We need a low guard at the left end of a tea sideboard's worktop, so that cups up to 90 mm tall can't be pushed off. People pass this corner and brush against it.

Datum: front edge of the worktop board, its upper surface, and the guard's inner face; x runs outwards.

- The worktop ends at x = 16 and at y = 375, against a wall. A 25 mm nosing lies in front of y = 0.
- Five 8 mm dowels stand 19 up from it at x = 8, from y = 53, 64 apart.
- A rear rail, 16 thick and 55 high, butts against the inner face at y = 367, with an 8 mm dowel 27.5 up that enters by 11.

Tea and wet cloths reach it. The yearly number is 500.

The rear rail gives the height, 55, which also stops a 90 mm cup above its middle. The guard is 16 thick, flush with the worktop's end.

A square front corner at hip level would catch sleeves, so it is rounded to R40. The guard starts at y = 10 and reaches full height at y = 50, just before the first dowel at 53, whose 20 mm hole thus has full wood above it. The price is a low stretch at the front, where a cup isn't guarded.

Such a curve can't easily be edged, and the place is wet, so the piece is solid beech, routed to outline. The upper edges and the curve are eased to R1.5. The hole for the rear rail's dowel is 12 deep and leaves 4 mm, so nothing shows outside. The lower edge is bored in a jig.

The part in FreeCAD (millimetres):

```python
"""Left gallery: the guard at the worktop's left end.

Here x runs inwards, against the brief's: the inner face is x = 0 and the outer one x = -16.
"""

import FreeCAD as App
import Part
from FreeCAD import Vector

DEPTH = 400
BOARD = 16
NOSE = 25
GALLERY_H, GALLERY_R, GALLERY_Y = 55, 40, 10
CASE_D = DEPTH - NOSE
REAR_Y = CASE_D - BOARD / 2  # middle of the rear rail
PITCH = 32
DOWEL_D = 8
FACE_HOLE = 12
EDGE_HOLE = 20
GALLERY_YS = range(53, 310, 2 * PITCH)
EASE = 1.5


def make_left_gallery():
    gallery = Part.makeBox(
        BOARD, CASE_D - GALLERY_Y, GALLERY_H, Vector(-BOARD, GALLERY_Y, 0)
    )
    top_front = [
        e
        for e in gallery.Edges
        if e.CenterOfMass.y < GALLERY_Y + 0.01 and e.CenterOfMass.z > GALLERY_H - 0.01
    ]
    gallery = gallery.makeFillet(GALLERY_R, top_front)
    eased = [
        e
        for e in gallery.Edges
        if e.BoundBox.XLength < 0.01
        and e.CenterOfMass.z > 0.01
        and e.CenterOfMass.y < REAR_Y
    ]
    gallery = gallery.makeFillet(EASE, eased)
    edge_holes = [
        Part.makeCylinder(DOWEL_D / 2, EDGE_HOLE, Vector(-BOARD / 2, y, 0))
        for y in GALLERY_YS
    ]
    face_hole = Part.makeCylinder(
        DOWEL_D / 2, FACE_HOLE, Vector(0, REAR_Y, GALLERY_H / 2), Vector(-1, 0, 0)
    )
    return gallery.cut(edge_holes + [face_hole])


result = make_left_gallery()
Part.show(result)
```
